A round glass lid, 346 mm across and 5.2 kg, closes a vacuum chamber and must be sealed from the first moment of pumping, when only its own weight presses on the seal. The chamber's rim runs from 150 to 163 mm radius and has a groove from 153 to 159 mm, 5 mm deep; the glass rests 7.5 mm above the groove's floor and must never touch the rim, although full vacuum presses it down with 7.7 kN. Expect water and ethanol vapour, 60 °C, and a lid that is lifted off at every run; 300 seals a year.

Two loads differ by a factor of 150, so I give each its own feature in one silicone ring, compression moulded.

For the glass's weight there is a thin lip. It leans outward to 162.5 mm radius and stands 0.5 mm above the resting plane, so the glass bends it flat. Air outside then presses it against the glass as pumping starts.

For the vacuum there is a solid body, 4.6 mm wide and 7.5 mm high. Its section is about 34 mm², the groove's only 30 mm². Rubber hardly changes its volume, so the groove is full before the glass reaches the rim. The body is narrower than the groove, to have room to swell.

Two ribs, 7.4 mm across, grip the 6 mm groove and keep the ring in place when the lid lifts. The mould parts away from the lip's sealing edge.

The model, in CadQuery:

```python
"""Lid seal. Two ribs hold it in the groove. The glass's weight bends the lip flat; the body bears the vacuum."""

import cadquery as cq

HEIGHT = 340
THIN = 1.5
TRIM_T = 2
BAND = 8
GUARD_T = 4
GLASS_T = 25
GASKET_T = 2
FLOAT_UP = 1.5
FRAME_TOP = HEIGHT - THIN - TRIM_T - GUARD_T
GLASS_Z = FRAME_TOP - BAND - THIN - GASKET_T - FLOAT_UP - GLASS_T
RIM = GLASS_Z - 2.5
SEAL_R, SEAL_W, SEAL_DEEP, SEAL_BODY, RIB_PRESS, LIP_R, LIP_PRESS = 153, 6, 5, 4.6, 0.7, 162.5, 0.5

SEAL_TOP = SEAL_DEEP + GLASS_Z - RIM  # the glass, above the groove's floor
LIP_TIP, LIP_ROOT, RIB_Z = (LIP_R, SEAL_TOP + LIP_PRESS - 0.6), SEAL_DEEP + 0.6, SEAL_DEEP / 2

middle = SEAL_R + SEAL_W / 2
inner, outer = middle - SEAL_BODY / 2, middle + SEAL_BODY / 2
rib = lambda s: [(middle + s * w / 2, RIB_Z + s * z) for w, z in ((SEAL_BODY, -0.7), (SEAL_W + 2 * RIB_PRESS, -0.2), (SEAL_W + 2 * RIB_PRESS, 0.2), (SEAL_BODY, 0.7))]

profile = [(inner, 0), (outer, 0), *rib(1), (outer, LIP_ROOT), LIP_TIP, (LIP_R - 0.2, SEAL_TOP + LIP_PRESS), (outer, LIP_ROOT + 1.1),
           (outer - 0.6, SEAL_TOP), (inner, SEAL_TOP), *rib(-1)]

result = (
    cq.Workplane("XZ")
    .polyline(profile)
    .close()
    .revolve(360, (0, 0, 0), (0, 1, 0))
    # the top's inner edge
    .faces("%PLANE")
    .faces(">Z")
    .edges(cq.selectors.RadiusNthSelector(0))
    .fillet(1)
)
```
